- Holds a 2.3 kg electric motor, shaft down, and slides to tension its belt.
- Datum: motor axis at the underside; x points away from the driven pulley.
- Motor, on top: 100 mm across, pilot 30 mm, four M5 threads on a 50 mm circle at 45° to x. It breathes through eight 10 mm inlets on a 68 mm circle, the first 22.5° from x; they must stay open.
- Two cross bars below, at x = ±50 mm, with M4 threads at y = ±30.
- Travel: 6 mm toward the pulley for fitting the belt, 2 mm away.
- An M5 tensioning screw comes from +x on the centre line, 5 mm up.
- The shaft's outer bearing hangs from two 16 mm pillars at x = 32, y = ±46, with spigots 10 × 4 mm and M6 threads.
- Side plates: 110 mm apart.
- Loads: 13 N m of motor torque, 1 kN of belt pull.
- 120 a year.

Motor and outer bearing must move as one, or the shaft would tilt when the belt is tensioned. So one plate locates both: a 30 mm bore for the pilot and 10 mm seats for the pillars' spigots.

I mill it from 6061-T6 plate, 10 mm thick. That leaves 2.5 mm of metal above and below the M5 tensioning thread, which is cut 13 mm into the rear edge.

Four slots allow the 8 mm of travel, offset so that 6 lies toward the pulley. With all screws in, though, the motor meets the 9 mm washers of the two nearest the pulley after 4.5 mm. Take these two screws and their washers out before fitting a belt. The plate is 88 mm wide. Only two ears, at the pillars, reach out to 109 mm, which clears the side plates by 0.5 mm on each side. The M4 screws guide the plate: in the 4.5 mm slots it can shift only 0.25 mm either way.

Eight 12 mm holes lie under the 10 mm inlets, so all 628 mm² stay open even with 1 mm of misalignment.

The model, in build123d:

```python
"""Motor mount. Slides on two spacers, between the side plates, with the motor and its outer bearing; z = 0 is its underside."""

import math
from build123d import *

X = Vector(1, 0, 0)
Z = Vector(0, 0, 1)
SIDES = (-1, 1)  # port, starboard
PITCH = {3: 0.5, 4: 0.7, 5: 0.8, 6: 1, 8: 1.25}  # ISO metric coarse
CLEAR = {3: 3.4, 4: 4.5, 5: 5.5, 6: 6.6, 8: 9}  # ISO 273 medium
LEAD_IN = 0.5
INNER = 55
REAR_Z = 428
SPACER_W, SPACER_Y = 12, 30
MOTOR_Z = 427
MOUNT_T = 10
MOUNT_HALF = 44
MOUNT_SPAN = (-58, 62)
MOUNT_SCREW_X = 50
MOTOR_PCD = 50
MOTOR_SPIGOT = 30
MOTOR_VENT_PCD = 68
MOTOR_VENT_COUNT = 8
MOUNT_VENT_D = 12
MOUNT_Z, SLACK_WAY, TAUT_WAY = MOTOR_Z - MOUNT_T, 6, 2  # how far the motor slides forward and aft
JACK_Z = REAR_Z - SPACER_W / 2
PILLAR_AT = (32, 46)
PILLAR_SPIGOT = (10, 4)


def place(at, z=Z, x=None):
    return Location(Plane(origin=at, z_dir=z, x_dir=x))


def outline(corners, on=Plane.XY):
    """A face through (u, v) or (u, v, corner radius)."""
    spots, turns = [Vector(c[0], c[1]) for c in corners], []
    for k, b in enumerate(spots):
        p, q, r = (spots[k - 1] - b).normalized(), (spots[(k + 1) % len(spots)] - b).normalized(), (*corners[k], 0)[2]
        half = math.radians(p.get_angle(q)) / 2
        turns.append([b + p * r / math.tan(half), b + (p + q).normalized() * (r / math.sin(half) - r), b + q * r / math.tan(half)] if r else [b])
    edges = []
    for k, turn in enumerate(turns):
        if (turns[k - 1][-1] - turn[0]).length > 1e-6:
            edges.append(Edge.make_line(turns[k - 1][-1], turn[0]))
        if len(turn) > 1:
            edges.append(Edge.make_three_point_arc(*turn))
    face = Face(Wire(edges))
    return (face if face.normal_at().Z > 0 else -face).moved(Location(on))


def half_section(steps):
    """The face that is revolved about Z, through (diameter, z)."""
    return outline([(s[0] / 2, *s[1:]) for s in steps], Plane.XZ)


def cut_holes(spots, out, steps):
    tool = Solid.revolve(half_section(steps), 360, Axis.Z)
    add([tool.moved(place(s, out)) for s in spots], mode=Mode.SUBTRACT)


def drill(spots, out, d, depth, lead=0):
    """Holes whose mouths lie at spots and look along out."""
    mouth = [(d + 2 * lead, 0), (d, -lead)] if lead else [(d, 0)]
    cut_holes(spots, out, [(0, 0), *mouth, (d, -depth), (0, -depth)])


def tap(spots, out, d, depth):
    """Blind threads, with the tap drill three pitches deeper."""
    core, floor = d - PITCH[d], depth + 3 * PITCH[d]
    cut_holes(spots, out, [(0, 0), (d, 0), (d, -depth), (core, -depth), (core, -floor), (0, -floor - 0.18 * core)])


def grid(u, v, z=0):
    return [(a * u / 2, b * v / 2, z) for a in SIDES for b in SIDES]


def on_circle(d, count, z=0, start=45):
    return [Vector(d / 2, 0, z).rotate(Axis.Z, start + 360 * k / count) for k in range(count)]


PILLARS = [(PILLAR_AT[0], s * PILLAR_AT[1]) for s in SIDES]
MOUNT_SCREWS = [(u, v) for u, v, _ in grid(2 * MOUNT_SCREW_X, 2 * SPACER_Y)]
MOTOR_VENTS = on_circle(MOTOR_VENT_PCD, MOTOR_VENT_COUNT, 0, 180 / MOTOR_VENT_COUNT)  # the motor's air inlets, between its screws


def pillar_holes(out, deep):
    """Seats for the pillars' spigots in the face z = 0, and their screws' holes."""
    drill([(x, y, 0) for x, y in PILLARS], out, PILLAR_SPIGOT[0], PILLAR_SPIGOT[1] + 0.5, LEAD_IN)
    drill([(x, y, 0) for x, y in PILLARS], out, CLEAR[6], deep)


(x0, x1), ear = MOUNT_SPAN, PILLAR_AT[0]
half = [(x1, MOUNT_HALF, 4), (ear + 10, MOUNT_HALF, 6), (ear + 10, INNER - 0.5, 4), (ear - 10, INNER - 0.5, 4), (ear - 10, MOUNT_HALF, 6), (x0, MOUNT_HALF, 4)]
with BuildPart() as mount:
    with BuildSketch():
        add(outline([*half, *((x, -y, r) for x, y, r in half[::-1])]))
        with Locations(*((x + (SLACK_WAY - TAUT_WAY) / 2, y) for x, y in MOUNT_SCREWS)):
            SlotCenterToCenter(SLACK_WAY + TAUT_WAY, CLEAR[4], mode=Mode.SUBTRACT)
    extrude(amount=MOUNT_T)
    drill(MOTOR_VENTS, -Z, MOUNT_VENT_D, MOUNT_T)
    drill([(0, 0, MOUNT_T)], Z, MOTOR_SPIGOT, MOUNT_T, LEAD_IN)
    drill(on_circle(MOTOR_PCD, 4), -Z, CLEAR[5], MOUNT_T)
    pillar_holes(-Z, MOUNT_T)
    tap([(x1, 0, JACK_Z - MOUNT_Z)], X, 5, 13)

result = mount.part
```
